An inflatable elbow is a row of folds along an upright centre layer that doesn't stretch. This piece is one length of the air tube on one side of that layer, and it bends one fold. Measure from the fold line on the layer: folds are 41 mm apart, the layer is 42 mm high, and each fold turns 30° to either side of straight. The tube length before it ends, midway between folds, in an opening 66 mm deep from the layer and 56 high; this piece must join that opening airtight and offer the same to the next. At 50 kPa each fold must give about 5 N m. Relief is at 60 kPa. Three go into each arm, which makes 60 a year.

The opening already sets the torque: about 3,200 mm² centred 31 mm from the layer gives 5.0 N m at 50 kPa. Between its laps the piece must nowhere be narrower, and it has to store cloth. With the fold bent 30° away, the face 66 mm out needs about 76 mm of length, against 41 when straight.

That extra goes into a pleat. The tube deepens to 75 mm just before the fold and rises to pointed corners 84 mm high at the fold line. It then runs back to the plain section.

One end is a ply smaller than the opening before it. It tucks in with a 6 mm lap for the weld, then narrows so that its edge stays clear inside. The inner side is flat, for welding to the centre layer.

I use 0.3 mm TPU-coated nylon, sealed flat in a doubled sheet. The three are identical, so one outline serves all 60.

CAD program (build123d, mm):

```python
"""Outer fold."""

import math
from functools import partial
from itertools import accumulate
from build123d import *

CLOTH = 0.3
SEAM = 6  # the width of a weld
GLUE = 0.05
ELBOW_PITCH = 41
ELBOW_BEND = 30
PLAIN = ((-2, 0), (-2, 10), (0, 19), (10, 25), (25, 28), (41, 28), (54, 23), (63, 13), (66, 0))
LIP = ((-2, 0), (-2, 10), (0, 19), (10, 26), (25, 30), (41, 31), (57, 26), (68, 15), (71, 0))
SWELL = ((-2, 0), (-2, 11), (0, 20), (10, 26), (25, 29), (42, 31), (59, 27), (71, 16), (75, 0))
FLANK = ((-2, 0), (-2, 11), (0, 20), (10, 26), (27, 30), (44, 34), (59, 27), (71, 16), (74, 0))
RIDGE = ((-2, 0), (-2, 11), (0, 20), (12, 27), (31, 33), (46, 42), (57, 28), (67, 15), (70, 0))
FALL = ((-2, 0), (-2, 11), (0, 20), (11, 26), (26, 30), (42, 31), (55, 25), (65, 14), (68, 0))
TAPER = ((-2, 0), (-2, 10), (0, 19), (10, 25), (25, 28.5), (41, 29), (55, 24), (64, 13), (67, 0))
OUTER_TUBE = ((-15, PLAIN), (-13, LIP), (-9, SWELL), (-5, FLANK), (0, RIDGE), (4, FALL), (9, TAPER), (15, PLAIN))  # by the angle from the fold
OUTER_TUCK = (2, 0.3, 0.7)
FEED_DROP, FEED_NECK, FEED_AT = 44, 26, (22, -9)  # the two tubes' filling necks hang under the last fold
FOREARM, FOREARM_END = 67, ((-32, 1.01), (-18, 1.04), (-7, 1.04), (-2, 0.98), (0, 0.9))  # its length; toward its end, its section as a share of the plain one
TUBE = 4


def eased(table, steps=2):
    """So many rows for each step of a table, on curves that pass through its numbers and never overshoot them."""
    rates = [[b - a for a, b in zip(*pair)] for pair in zip(table, table[1:])]
    slopes = [rates[0], *([2 * p * q / (p + q) if p * q > 0 else 0 for p, q in zip(*pair)] for pair in zip(rates, rates[1:])), rates[-1]]
    return [*([a + t * t * (3 - 2 * t) * rate + t * (1 - t) * ((1 - t) * p - t * q) for a, rate, p, q in zip(*step)]
              for step in zip(table, rates, slopes, slopes[1:]) for t in (k / steps for k in range(steps))), table[-1]]


def inward(points):
    """At each point of a closed outline, the way into it."""
    ring = [Vector(p) for p in points]
    hand = math.copysign(1, sum(a.cross(b).Z for a, b in zip(ring, ring[1:] + ring[:1])))
    return [Vector(0, 0, hand).cross(after - before).normalized() for before, after in zip(ring[-1:] + ring, ring[1:] + ring[:1])]


def shrunk(points, inset):
    return [tuple(Vector(p) + way * inset)[:2] for p, way in zip(points, inward(points))]


def section(place, points):
    """A smooth outline through points."""
    ring = Edge.make_spline([Vector(p) for p in points], periodic=True, parameters=list(range(len(points) + 1)))
    return Face(Wire([ring])).moved(place)


def closer(rows):
    """Rows (place, outline) with one more between each two: a loft through few and uneven sections bulges."""
    table = [[*plane.origin, *plane.x_dir, *plane.y_dir, *(n for p in points for n in p)] for plane, points in ((Plane(place), points) for place, points in rows)]
    return [(Plane(row[:3], row[3:6], Vector(row[3:6]).cross(Vector(row[6:9]))), list(zip(row[9::2], row[10::2]))) for row in eased(table, min(len(rows) - 1, 2))]


def puffed(rows, inset, creases=(), laps=()):
    """A pouch's body through rows (place, outline), less inset all round. It kinks at the rows numbered in creases.
    At those in laps it fits another pouch; an end that is not among them is shut."""
    breaks = [0, *creases, len(rows) - 1]
    runs = [closer(rows[first:last + 1]) for first, last in zip(breaks, breaks[1:])]
    rows, starts = [runs[0][0], *(row for run in runs for row in run[1:])], [0, *accumulate(len(run) - 1 for run in runs)]
    fitted, faces = [start for start, k in zip(starts, breaks) if k in laps or k - breaks[-1] - 1 in laps], []
    for k, (plane, points) in enumerate(rows):
        near, outline = [rows[n] for n in (k - 1, k + 1) if 0 <= n < len(rows)], []
        for j, (p, way) in enumerate(zip(points, inward(points))):
            steps = [plane.to_local_coords(other.from_local_coords(ring[j])) - Vector(p) for other, ring in near]
            slant = sum(min(math.hypot(1, step.dot(way) / step.Z), 2.5) for step in steps) / len(steps)
            outline.append(Vector(p) + way * inset * (1 if k in fitted else slant))
        faces.append(section(plane.offset(0 if k in fitted or len(near) == 2 else math.copysign(inset, steps[0].Z)).location, outline))
    sides = [Shell.make_loft([face.wire() for face in faces[first:last + 1]]).face() for first, last in zip(starts, starts[1:])]
    return Solid(Shell([faces[0], *sides, faces[-1]]))


def spout(mouth, length, inset):
    """A filling neck that opens at mouth, toward its z."""
    return Solid.make_cylinder((TUBE + GLUE) / 2 + CLOTH - inset, length, Plane(mouth).offset(-length))


ALONG = Rot(Y=90) * Rot(Z=90)  # turns z along the arm, and y along the fold's axis
OUTER = (OUTER_TUBE, OUTER_TUCK, 1)
FEED_MOUTHS = {side: Rot(Z=ELBOW_BEND / 2) * Pos(0, y, -FEED_DROP) * Rot(X=180) for side, y in zip((1, -1), FEED_AT)}


def whole(half, side, deep=1, high=1):
    return [(side * u * (deep if u > 0 else 1), v * high) for u, v in (*half, *((u, -v) for u, v in half[-2:0:-1]))]


def tube_rows(table, tuck, side, first=False, last=False):
    """Sections on planes that fan out from the middle of the elbow's curve."""
    radius, rows = ELBOW_PITCH / 2 / math.tan(math.radians(ELBOW_BEND / 2)), []
    for angle, half in table:
        out = radius / math.cos(math.radians(ELBOW_BEND / 2 - abs(angle)))
        place = Pos(ELBOW_PITCH / 2, -radius) * Rot(Z=ELBOW_BEND / 2 - angle) * Pos(0, out) * ALONG
        rows.append((place, shrunk(whole(half, side), 0 if rows else CLOTH)))
    if not first:
        lap, depth, (past, deep, high) = rows[0][0] * Pos(0, 0, -SEAM), side * half[-1][0], tuck
        edge = min(((lap * Pos(u, 0)).position for u in (side * 3, depth)), key=lambda p: p.X)
        end = Pos(edge.X - past, edge.Y - SEAM - max(depth, 0) * deep) * ALONG
        rows = [(end, whole(half, side, deep, high)), (lap, rows[0][1]), *rows]
    if last:
        rows += [(Pos(FOREARM + x, 0) * ALONG, whole(half, side, min(share, 1), share)) for x, share in FOREARM_END]
    return rows


def tube_length(table, tuck, side, inset, first=False, last=False):
    rows, tucked = tube_rows(table, tuck, side, first, last), () if first else (0, 1, 2)
    lip, ridge = (k + len(tucked[1:]) for k in (1, [angle for angle, _ in table].index(0)))
    creases = [*tucked[1:], *[lip] * (side > 0), ridge, *[len(rows) - 3] * last]
    with BuildPart() as body:
        add(puffed(rows, inset, creases, tucked if last else (*tucked, -1)), clean=False)
        # It lies flat on the centre layer; before the fold, a ply further out
        own, before = Pos(0, side * (CLOTH / 2 + inset)), Rot(Z=ELBOW_BEND) * Pos(0, side * (1.5 * CLOTH + inset))
        corner = Axis(own.position, (1, 0, 0)).intersect(Plane(before * Rot(X=90)))
        with BuildSketch():
            Polygon((before * Pos(-100, 0)).position, corner, (own * Pos(100, 0)).position, (100, -150), (-100, -150), align=None)
        extrude(amount=60, both=True, mode=Mode.SUBTRACT if side > 0 else Mode.INTERSECT, clean=False)
        if last:
            add(spout(FEED_MOUTHS[side], FEED_NECK, inset), clean=False)
    return body.part


def tube(kind, **ends):
    return partial(tube_length, *kind, **ends)


body = tube(OUTER)

with BuildPart() as part:
    add(body(0), clean=False)
    add(body(CLOTH), mode=Mode.SUBTRACT, clean=False)

result = part.part
```
